The magnets of a servo motor sit on a laminated core, in two rows of eight, each row 24 mm long. Every magnet covers 41° and has an inner radius of 12 mm. To reduce cogging, the rows must stand 7.5° apart, though both are located by one keyway. The shaft's knurled seat is 16.04 mm across; its keyway is 4 mm wide with a floor 6.8 mm from the axis. A balance ring with the same keyed bore closes each end of the core; its eight 2 mm holes lie on a 21.4 mm circle, one of them in line with the key tab. Peak torque is 3.8 N·m, and half a pole's flux of about 2.5 × 10⁻⁴ Wb runs round the core. Magnets must find their places without a jig. The motor takes 96 sheets, so 1.92 million are needed a year.

At nearly two million a year this is a progressive-die part in 0.5 mm M400-50A. The keyed bore and the rim are cut at separate stations, and the die's pilots locate the strip at each, which keeps them concentric.

The pole middles lie 3.75° off the key tab. A pack put on one way and a pack turned over then stand 7.5° apart, and one die serves both rows.

The outside is 24 mm and the bore 16 mm. The 4 mm ring between them carries 2.5 × 10⁻⁴ Wb / (4 × 48 mm) = 1.3 T. Eight ribs, 0.6 mm wide and 0.6 mm high, stand between the magnets and locate them.

The tab is 3.95 mm wide and reaches in to radius 7 mm. At 3.8 N·m it carries about 500 N, spread over 48 mm of core. Four half-sheared dimples lock each sheet to the next.

The part in build123d (millimetres):

```python
"""Rotor lamination."""

from build123d import *

SHEET_T = 0.5
SLOT_R = 0.3
DIMPLES = 4
DIMPLE_H = 0.25
DIMPLE_GRIP = 0.02
POLES, STAGGER = 8, 7.5
CORE_D, CORE_BORE, KEEPER_W, KEEPER_H = 24, 16, 0.6, 0.6  # keepers are the ribs between the magnets
TAB_W, TAB_R = 3.95, 7  # runs in the shaft's keyway
CORE_DIMPLE_CIRCLE, CORE_DIMPLE_D = 20.8, 1.2  # interlock the sheets; those of the last sheet stand in a balance ring's holes


def half_shear(pit_d, peg_d, thickness, height):
    """The pit that a half-shear leaves under a sheet, and the peg that it raises on top."""
    with BuildPart() as pit:
        Cylinder(pit_d / 2, height, align=(Align.CENTER, Align.CENTER, Align.MIN))
    with BuildPart(Plane.XY.offset(thickness)) as peg:
        Cylinder(peg_d / 2, height, align=(Align.CENTER, Align.CENTER, Align.MIN))
    return pit.part, peg.part


def core_bore():
    """The bore of rotor sheets and balance rings, with the key tab at +x."""
    with BuildSketch() as bore:
        Circle(CORE_BORE / 2)
        with Locations((TAB_R, 0)):
            RectangleRounded(TAB_W, TAB_W, SLOT_R, align=(Align.MIN, Align.CENTER), mode=Mode.SUBTRACT)
    return bore.sketch


def rotor_section():
    """A pole's middle lies half the stagger past the key tab."""
    with BuildSketch() as section:
        Circle(CORE_D / 2)
        with PolarLocations(CORE_D / 2, POLES, 180 / POLES + STAGGER / 2):
            RectangleRounded(2 * KEEPER_H, KEEPER_W, 0.25)
        add(core_bore(), mode=Mode.SUBTRACT)
    return section.sketch


pit, peg = half_shear(CORE_DIMPLE_D, CORE_DIMPLE_D + DIMPLE_GRIP, SHEET_T, DIMPLE_H)
with BuildPart() as sheet:
    extrude(rotor_section(), amount=SHEET_T)
    with PolarLocations(CORE_DIMPLE_CIRCLE / 2, DIMPLES, 180 / DIMPLES):
        add(pit, mode=Mode.SUBTRACT)
        add(peg)

result = sheet.part
```
